This circuit board stands upright in the head of a small robot fish and is cast into clear resin. Datum: where the fish's long axis crosses its stalk; x to the nose, z up, mm.

- Infrared receiver, 6.8 long, 3 wide, 2.3 high, the lower edges of its two ends bevelled by 0.4, set into the forehead at x 18.2, z 2.5, tilted 14° nose down.
- Two eye contacts, 2.6 diameter, soldered opposite each other at x 22.9, z −0.5. They also locate the board in the mould.
- Flat cable, 7.8 wide, centred on z −1, on the left face. It bends away behind x 10.7; its solder lies from x 11.7 to 12.45.
- Cell: its pouch ends at x 10, behind the board; its thin sealed edge runs on to x 13.2 along the right face. Its tabs, 2.2 square, lie on the right face at x 14.5, z 0.75 and −3.9.
- A light on each face.
- Resin profile, belly to back: −7.9 to 5.8 at x 11; −6.7 to 4.3 at x 19; −5.4 to 2.5 at x 25. Nose at 29.4.
- 10 a year.

Both faces carry parts, and the eyes must hold the board true in the mould, so I use a stiff 1.2 mm four-layer FR4 board, routed to shape. It runs from x 10.3 to 28.2 and follows the fish's profile, with about half a millimetre of resin or more over its edges.

The receiver sits in a notch turned by the same 14°. The notch is 7.1 mm long, which leaves 0.15 mm at each end for glue, and its 0.5 mm corners suit a router.

At the rear the edge steps forward to x 10.8 behind the cable, close to where the cable starts to bend. A slot 1 mm wide and 1.3 mm deep on either side of the cable frees its edges. The horns above and below run back to x 10.3. A 1.9 mm hole goes through near the nose.

The model, in FreeCAD:

```python
"""Head board, drawn flat: x runs to the nose as in the brief, y is the brief's z, and z runs from the left face at 0 to the right face at 1.2."""

import FreeCAD as App
import Part
from FreeCAD import Vector

RIGID = 1.2
BOARD_CORNER = 0.5
RELIEF_WIDTH = 1
HEAD_RELIEF = 1.3
HEAD_REAR, HEAD_HORN, HEAD_NOSE = 10.8, 10.3, 28.2
HEAD_BACK = [Vector(HEAD_HORN, 5.2, 0), Vector(21, 3.1, 0), Vector(HEAD_NOSE, 0.2, 0)]
HEAD_CHIN = [Vector(HEAD_NOSE, -1.7, 0), Vector(25.8, -4.15, 0), Vector(23, -5.4, 0)]
HEAD_BELLY = Vector(HEAD_HORN, -7.2, 0)
HEAD_HOLE_AT, HEAD_HOLE_D = Vector(25.9, -1.0, 0), 1.9
FRONT_FOLD_Z = -1
FRONT_FOLD_WIDTH = 7.8
RECEIVER_AT, RECEIVER_TILT = Vector(18.2, 2.5, 0), 14
RECEIVER_SIZE = (6.8, 3, 2.3)
RECEIVER_PLAY = 0.15

length, _, height = RECEIVER_SIZE
up = Vector(0, 0, RIGID)

outline = Part.Wire([
    Part.makeLine(HEAD_BELLY, HEAD_CHIN[-1]),
    Part.Arc(*reversed(HEAD_CHIN)).toShape(),
    Part.makeLine(HEAD_CHIN[0], HEAD_BACK[-1]),
    Part.Arc(*reversed(HEAD_BACK)).toShape(),
    Part.makeLine(HEAD_BACK[0], HEAD_BELLY),
])
board = Part.Face(outline).extrude(up)

notch_width = length + 2 * RECEIVER_PLAY
notch = Part.makeBox(notch_width, 2 * height, RIGID, Vector(-notch_width / 2, -height / 2, 0))
notch = notch.makeFillet(BOARD_CORNER, [e for e in notch.Edges if e.BoundBox.ZLength > RIGID / 2])
notch.Placement = App.Placement(RECEIVER_AT, App.Rotation(Vector(0, 0, 1), -RECEIVER_TILT))
board = board.cut(notch)

relief_length = FRONT_FOLD_WIDTH + RELIEF_WIDTH
relief = Part.makeBox(2 * HEAD_RELIEF, relief_length, RIGID,
                      Vector(HEAD_REAR - 2 * HEAD_RELIEF, FRONT_FOLD_Z - relief_length / 2, 0))
board = board.cut(relief)

# The slots run out through the rear edge, so only their front ends are round
r = RELIEF_WIDTH / 2
x0, x1 = HEAD_REAR - HEAD_RELIEF, HEAD_REAR + HEAD_RELIEF
for y in (FRONT_FOLD_Z - relief_length / 2, FRONT_FOLD_Z + relief_length / 2):
    slot = Part.Wire([
        Part.makeLine(Vector(x0, y - r, 0), Vector(x1 - r, y - r, 0)),
        Part.Arc(Vector(x1 - r, y - r, 0), Vector(x1, y, 0), Vector(x1 - r, y + r, 0)).toShape(),
        Part.makeLine(Vector(x1 - r, y + r, 0), Vector(x0, y + r, 0)),
        Part.makeLine(Vector(x0, y + r, 0), Vector(x0, y - r, 0)),
    ])
    board = board.cut(Part.Face(slot).extrude(up))

board = board.cut(Part.makeCylinder(HEAD_HOLE_D / 2, RIGID, HEAD_HOLE_AT))

result = board.removeSplitter()
Part.show(result)
```
